Above a dirty-water tank, air passes up through a washable filter and on to a suction fan; this part closes the filter's box and is lifted off by hand to wash it. The box's rim is 204 x 127 mm outside with a wall of 2.5 mm that draft thins to 1.9 mm at the top, and its upper edge is the datum. The filter, 198 x 76 x 14 mm in a stiff frame, lies against the rear wall with its top 6 mm down, and must be kept from lifting. Air leaves its top and flows forward to a port in the box's floor. A foam ring, 3 x 3 mm, is there for sealing. The fan draws up to 15 kPa, and above the rim 5 mm are free, and beside each of its short sides 15 mm. Damp air and rinsing; 2,000 a year.

Suction does the holding: 15 kPa on 204 x 127 mm presses the lid on its rim with 390 N. At rest it needs only a light grip, so a lip 6 mm deep stands about 2 mm inside the rim, and the 3 mm foam ring stretched round it seals the gap and holds the lid by friction. No clips are needed. A plate flush with the rim all round would let no finger under it to pull the lid off against that friction, so a tab 25 mm wide stands out 10 mm from the middle of one short side, where 15 mm are free.

Lip and ribs end exactly at the filter's top and keep it down. In return the filter's frame props the ribs, so the longest free span is 76 mm. A plain 2.5 mm plate in PP would sag almost 4 mm there. Six ribs, 1.8 mm thick and 30 mm apart, bring that to about 0.6 mm. They run fore and aft, so the air flows between them toward the port.

Polypropylene stands the rinsing and is moulded in a plain two-part tool.

The part in CadQuery (millimetres):

```python
"""Filter lid. Its lip and ribs press on the filter's frame."""

import cadquery as cq

THIN_WALL = 2.5
RIB = 1.8
DEEP_DRAFT = 0.6
FILTER_W = 204
FILTER_Y = (-55, 72)
PLENUM = 6
TAB = (25, 10)  # width, and how far it stands out

FILTER_L = FILTER_Y[1] - FILTER_Y[0]
MIDDLE_Y = sum(FILTER_Y) / 2


def rounded(width, length, r):
    return cq.Sketch().rect(width, length).vertices().fillet(r)


def filter_rim(inset, height, draft=0):
    return (
        cq.Workplane("XY", origin=(0, MIDDLE_Y, 0))
        .placeSketch(rounded(FILTER_W - 2 * inset, FILTER_L - 2 * inset, max(1, 6 - inset)))
        .extrude(height, taper=draft)
    )


# tab to lift it by
tab = (
    cq.Workplane("XY", origin=(FILTER_W / 2, MIDDLE_Y, 0))
    .placeSketch(rounded(2 * TAB[1], TAB[0], 4))
    .extrude(THIN_WALL)
)

lip = filter_rim(4.25, -PLENUM, DEEP_DRAFT).cut(filter_rim(5.8, -PLENUM, -DEEP_DRAFT))

ribs = (
    cq.Workplane("XY", origin=(0, MIDDLE_Y, 0))
    .rarray(30, 1, 6, 1)
    .rect(RIB, FILTER_L - 10)
    .extrude(-PLENUM, taper=DEEP_DRAFT)
)

result = filter_rim(0, THIN_WALL).union(tab).union(lip).union(ribs)
```
